Please design the upright of a pedestal that carries a small robot arm indoors. It stands between two aluminium rings, both 200 mm across with a 140 mm opening, and is joined to them for good. The faces of the rings are 401.2 mm apart. Floor bolts stand on a 180 mm circle in the lower ring, with washers 16 mm across, so stay inside 164 mm.

The stretched arm bends the upright with 77 N m. A power cut at full speed twists it with 171 N m. The tool is 764 mm from the axis, and bending of this piece may lower it by no more than 0.1 mm. Floor and top plate close the space inside, which should be able to breathe. We need 1,000 a year.

Stiffness decides this piece, not strength. I want the widest tube that leaves room for the floor bolts' washers and a weld: 158.75 mm with a 3.175 mm wall, a stock size. Its second moment of area is π × 77.8³ × 3.175 = 4.7 million mm⁴. Under 77 N m over 401 mm the top tilts by 0.095 mrad, which lowers the tool by 0.07 mm. A 120 mm tube with the same wall would give 0.17 mm and fail.

Bending stress is only 77,000 / 59,000 = 1.3 MPa, and the twist of a power cut puts a shear of 171,000 / 118,000 = 1.4 MPa on the wall, so the softening of 6061-T6 beside a weld doesn't matter. The bore of 152.4 mm is wider than the rings' opening, so the whole end face sits on metal.

The tube is sawn square to 401.18 mm. One 5 mm hole, 12 mm below the upper end, vents the inside.

The model, in CadQuery:

```python
"""Pedestal tube."""

import cadquery as cq

STAND_HEIGHT = 425
STAND_TUBE, STAND_TUBE_WALL = 158.75, 3.175
STAND_FOOT, STAND_FLANGE, STAND_PLATE = 9.53, 6.35, 7.94  # plate thicknesses
VENT_D, VENT_ANGLE, VENT_DROP = 5, 25, 12  # in the tube, under the flange

STAND_TUBE_LENGTH = STAND_HEIGHT - STAND_FOOT - STAND_FLANGE - STAND_PLATE

vent = (
    cq.Workplane("YZ", origin=(0, 0, STAND_TUBE_LENGTH - VENT_DROP))
    .circle(VENT_D / 2)
    .extrude(STAND_TUBE)
    .rotate((0, 0, 0), (0, 0, 1), VENT_ANGLE)
)

post = (
    cq.Workplane("XY")
    .circle(STAND_TUBE / 2)
    .circle(STAND_TUBE / 2 - STAND_TUBE_WALL)
    .extrude(STAND_TUBE_LENGTH)
    .cut(vent)
)

result = post
```
